Hydrogen at 0.5 bar passes through each cell of an air-cooled fuel cell stack by two 5 x 17 mm ports, and a seal round each port must keep it out of the open air channels in the graphite plate alongside, in moist gas at about 65 °C. The seal works between a 0.1 mm polyimide film and a gland in the plate, 1 mm deep, 2.7 mm wide at the mouth and 2.454 mm at the floor, whose middle line is a 10.4 x 24.4 mm rectangle with 2.7 mm corner radii, centred on the port. The film lies 0.05 mm off the plate but can float from 0 to 0.1 mm, and tolerances can put the seal up to 0.375 mm off the gland's middle line; the film comes uncut on a reel and bears 200 °C, and 264,000 seals are needed a year.

A loose loop this thin would be floppy, and 264,000 a year would have to be laid in place by hand or machine. I mould the seal straight onto the uncut film instead, both ports of a cell in one pressing. A self-bonding silicone holds to the polyimide and stands the warm, moist gas.

The bead follows the gland's middle line and is 1.35 mm high. In the nominal space of 1.05 mm it is squeezed by 0.30 / 1.35 = 22%; as the film floats, that runs from 19 to 26%.

Its width is 1.7 mm, which leaves (2.454 − 1.7) / 2 = 0.377 mm each side at the gland's floor, just enough for the 0.375 mm offset. Rubber needs room to spread: the section of 2.19 mm² fills 81% of the nominal 2.71 mm², and 85% with the film against the plate.

The foot is flat, to bond over its full width. Radii of 0.5 mm on the free edges lead the bead into the gland and leave a 0.7 mm flat to press on its floor.

The model, in build123d:

```python
"""Port seal."""

from build123d import *

CELL_R = 6
EAR_H = 31
PORT_W = 5
SEAL_W, SEAL_H, SEAL_R = 1.7, 1.35, 0.5
ANODE_SEAL_INSET = 3.3  # from the plate's edge to the middle of the bead
PORT_SEAL_OFFSET = 2.7  # from the port's side to the middle of the bead


def port_track(width):
    """The loop round one port on the air side."""
    wide, high, radius = PORT_W + 2 * PORT_SEAL_OFFSET, EAR_H - 2 * ANODE_SEAL_INSET, CELL_R - ANODE_SEAL_INSET
    with BuildSketch() as track:
        RectangleRounded(wide + width, high + width, radius + width / 2)
        RectangleRounded(wide - width, high - width, radius - width / 2, mode=Mode.SUBTRACT)
    return track.sketch


track = port_track(SEAL_W)

with BuildPart() as bead:
    extrude(track, SEAL_H)
    fillet(bead.faces().sort_by(Axis.Z)[-1].edges(), SEAL_R)

result = bead.part
```
